- Cooling surface of a laboratory reflux condenser: water runs up inside it, and solvent vapour condenses outside.
- Duty: 188 W with acetone, the worst case, at a mean difference of 38 K between vapour and water. Water flow is 0.5 l/min, at 1 bar, tested at 3.
- Datum: the condenser's axis, and the wide end of its ground joint as zero height.
- Water arrives 11 mm to the right of the axis at 29.5 mm, and leaves 11 mm to the left at 151 mm. Both connecting tubes are 6 mm outside and come level from the front.
- It stands in a jacket of 36.8 mm bore, open at the top when the coil goes in.
- A 6 mm water tube runs down the axis through its middle. From 38 mm down it leans 20° to the back left.
- Vapour of hexane, acetone and ethanol must reach all of it.
- Make 1,800 a year.

Surface is what counts, in a height of 121.5 mm. The coil has 13.5 turns at a pitch of 9 mm and a mean radius of 11 mm. That is 941 mm of 6 mm tube, or 177 cm². It has to pass 188 / (0.0177 x 38) = 280 W/m²K, which a test must confirm.

The half turn brings the ends out on opposite sides, where the two connecting tubes wait. Each end has a straight of 0.25 mm.

Neighbouring turns leave about 3 mm for vapour. There are 4.4 mm between coil and jacket, and 5 mm between coil and the tube on the axis, or about 3 mm where that tube leans past the lowest turn, so vapour reaches both faces.

The material is borosilicate 3.3, which the solvents don't attack and which fuses to the rest of the glass. The tube is wound hot. A radius of 11 mm is 1.8 diameters, enough to keep it round. Its wall is 1 mm; in the 4 mm bore the water moves at 8,330 / 12.6 = 660 mm/s.

CAD program (CadQuery, mm):

```python
"""Coil.

The origin is where the helix starts, at the lower end: 11 mm to the right of
the condenser's axis and 29.5 mm above the wide end of its ground joint.
Z points up and -Y to the front.
"""

import cadquery as cq

TUBE_D = 6
TUBE_WALL = 1
COIL_R = 11
COIL_PITCH = 9
COIL_TURNS = 13.5
COIL_TAIL = 0.25
COIL_H = COIL_PITCH * COIL_TURNS

path = cq.Wire.makeHelix(COIL_PITCH, COIL_H, COIL_R, cq.Vector(-COIL_R, 0, 0))

coil = (
    cq.Workplane("XZ")
    .circle(TUBE_D / 2)
    .circle(TUBE_D / 2 - TUBE_WALL)
    .sweep(path, isFrenet=True)
)

# both ends of the tube face -Y
result = coil.faces("%PLANE").extrude(COIL_TAIL)
```
